Fitters fix a machine head to its gantry with M4 screws that lie deep and half hidden, and this piece leads their 3 mm hexagon key to the screw and must catch the eye. It is used in two places: in a 5.5 mm hole 2 mm deep at the bottom of an 8 mm counterbore 5.5 mm deep, with a 4 mm passage for the key below, and in a 5.5 mm hole through a 2.5 mm sheet. The only load is the key's nudge, indoors, and 2,000 are needed a year.

The key measures 3.46 mm across its corners, so a 4 mm bore lets it turn freely yet keeps it on line, and matches the passage below. I turn the ring from yellow acrylic rod: it is easily seen and carries almost no load.

A spigot of 5.46 mm leaves 0.04 mm in the hole for adhesive. It is 1.5 mm long, so it bottoms in neither the 2 mm hole nor the 2.5 mm sheet. The collar seats the ring and sets its height. At 7.6 mm across it drops into the 8 mm counterbore with 0.2 mm all round, and it is 2 mm thick. Small chamfers on spigot and collar ease it into the hole and break the outer edge.

The part in CadQuery (millimetres):

```python
"""Guide ring."""

import cadquery as cq

BOND = 0.04

KEY_BORE = 4  # the 3 mm key of a gantry screw passes each yellow guide
GUIDE_HOLE_D = 5.5
GUIDE_D, GUIDE_T, GUIDE_SPIGOT = 7.6, 2, 1.5

GUIDE_FIT = (GUIDE_HOLE_D - BOND) / 2
GUIDE_RING = [
    (KEY_BORE / 2, -GUIDE_SPIGOT),
    (GUIDE_FIT - 0.2, -GUIDE_SPIGOT),
    (GUIDE_FIT, 0.3 - GUIDE_SPIGOT),
    (GUIDE_FIT, 0),
    (GUIDE_D / 2, 0),
    (GUIDE_D / 2, GUIDE_T - 0.5),
    (GUIDE_D / 2 - 0.5, GUIDE_T),
    (KEY_BORE / 2, GUIDE_T),
]

result = cq.Workplane("XZ").polyline(GUIDE_RING).close().revolve(360, (0, 0, 0), (0, 1, 0))
```
